This toothed shaft guides one finger of an air gripper and keeps it in step with the other through a pinion. Distances run from the shoulder that clamps the finger.

- Two 10 mm bushes. Closed, they cover 9.5 to 15.5 and 66.5 to 72.5 mm; open, all these figures grow by 20. Teeth must never enter them.
- A wiper seal for the 10 mm shaft lies outside each bush: closed, at 6.5 to 9 and 73 to 75.5 mm.
- The body's end faces lie at 5.5 and 76.5 mm closed. The shaft must still pass through both when open.
- Pinion: module 1, 20 teeth, 20°, its axis 14.1 mm to the side, at 41 mm closed and 61 mm open.
- The opposite finger, when closed, fills 82 to 99 mm and has a 12 mm hole.
- Own finger: a slot 6.2 mm wide and 7.8 mm high, which must hold the teeth towards the pinion. A stainless washer, 13 mm across and 1.2 mm thick with a 7.1 mm hole, is let in flush between finger and shoulder. A 6 mm high M6 nut ends 18 mm outside the shoulder.
- When a finger is blocked, which is rare: bending 11 N m, tooth load 141 N.
- 10,000 a year, in dusty air.

The open position sets the length. The far body face is then 96.5 mm from the shoulder, so 99 mm keeps the shaft through it, and the closed end lies flush with the opposite finger.

The shaft is turned from 303 stainless bar and ground to 9.99 mm. Bending of 11 N m gives about 125 MPa at the teeth. It stays soft: 303 does not harden by heat treatment, tooth load is normally small, and a steel that does harden would bring straightening with it.

Ten tooth gaps are centred 51 mm from the shoulder, the middle of the travel. They run from 35.7 to 66.3 mm, which leaves 0.2 mm to the nearest bush at either end.

The stud carries flats 6.11 mm across, parallel to the teeth, so the finger's slot sets the teeth upright. A round relief at the root clears the corner. Spanner flats, 8 mm across and 5 mm long, fit the 5.5 mm gap beside the closed finger and hold the shaft while the nut is tightened. The free end has a shallow cone to ease it through the seals.

CAD program (CadQuery, mm):

```python
"""Rack."""

from math import pi, radians, sqrt, tan
import cadquery as cq

EDGE = 0.3
SEAL_RAMP = 30  # degrees, of each cone that squeezes a seal on its way in
RAMP_SLOPE = tan(radians(SEAL_RAMP))
M6 = 6
CLOSED_GAP = 82
STROKE = 20  # each finger
SHAFT = 10
FINGER_T = 17
PILOT, PILOT_PLAY = 7, 0.04  # a reamed hole locates the finger on its piston rod
KEYWAY_W = 6.2
KEY_PLAY = 0.09  # off the flats: takes up the anodising and the scatter of two milled widths, and lets the rack roll about 1.4 degrees
SHAFT_D = 9.99  # 10 h8, as the bushes ask
SHAFT_L = CLOSED_GAP + FINGER_T  # the free end lies flush with the far finger
SHAFT_CHAMFER = 0.6
SHAFT_RAMP = SHAFT_CHAMFER / RAMP_SLOPE
STUD_L, STUD_CHAMFER = 19, 0.7
PILOT_L, ROOT_R = 6, 0.5  # a round relief lies at the pilot's root
PILOT_D, KEY_AF = PILOT - PILOT_PLAY, KEYWAY_W - KEY_PLAY
PILOT_END = PILOT_L + (PILOT_D - M6) / 2
FLATS_AF, FLATS_L = 8, 5  # for an 8 mm spanner
MID_STROKE = -(CLOSED_GAP + STROKE) / 2  # the middle of the piston and of the rack's teeth
MODULE = 1
PRESSURE_ANGLE = 20
RACK_GAPS = 10
PITCH_LINE = SHAFT / 2 - MODULE  # 0.1 outside the pitch circle


def flats(across, z0, z1):
    """What is milled away to leave two flats that face along Y, between two heights."""
    return (
        cq.Workplane("XY", origin=(0, 0, z0))
        .pushPoints([(0, -across), (0, across)])
        .rect(2 * across, across)
        .extrude(z1 - z0)
    )


def shaft_blank():
    """What racks and piston rods share: the ground shaft, its spanner flats, the pilot and the M6 stud."""
    r, spanner_flats = SHAFT_D / 2, flats(FLATS_AF, -FLATS_L, 0)
    relief_top = ROOT_R + sqrt(ROOT_R**2 - (PILOT_PLAY / 2) ** 2)
    return (
        cq.Workplane("XZ")
        .moveTo(0, -SHAFT_L)
        .lineTo(r - SHAFT_CHAMFER, -SHAFT_L)
        .lineTo(r, SHAFT_RAMP - SHAFT_L)
        .lineTo(r, -EDGE)
        .lineTo(r - EDGE, 0)
        .lineTo(PILOT / 2, 0)
        .threePointArc((PILOT / 2 - ROOT_R, ROOT_R), (PILOT_D / 2, relief_top))
        .lineTo(PILOT_D / 2, PILOT_L)
        .lineTo(M6 / 2, PILOT_END)
        .lineTo(M6 / 2, STUD_L - STUD_CHAMFER)
        .lineTo(M6 / 2 - STUD_CHAMFER, STUD_L)
        .lineTo(0, STUD_L)
        .close()
        .revolve(360, (0, 0, 0), (0, 1, 0))
        .cut(spanner_flats)
    )


blank, key_flats = shaft_blank(), flats(KEY_AF, ROOT_R, STUD_L)
flank = [(PITCH_LINE + h, pi * MODULE / 4 + h * tan(radians(PRESSURE_ANGLE))) for h in (-1.25 * MODULE, 1.25 * MODULE)]
gap = (
    cq.Workplane("YZ")
    .polyline([(y, -z) for y, z in flank] + flank[::-1])
    .close()
    .extrude(SHAFT, both=True)
)

rack = blank.cut(key_flats)
for i in range(RACK_GAPS):
    z = MID_STROKE + (i - (RACK_GAPS - 1) / 2) * pi * MODULE
    rack = rack.cut(gap.translate((0, 0, z)))

result = rack
```
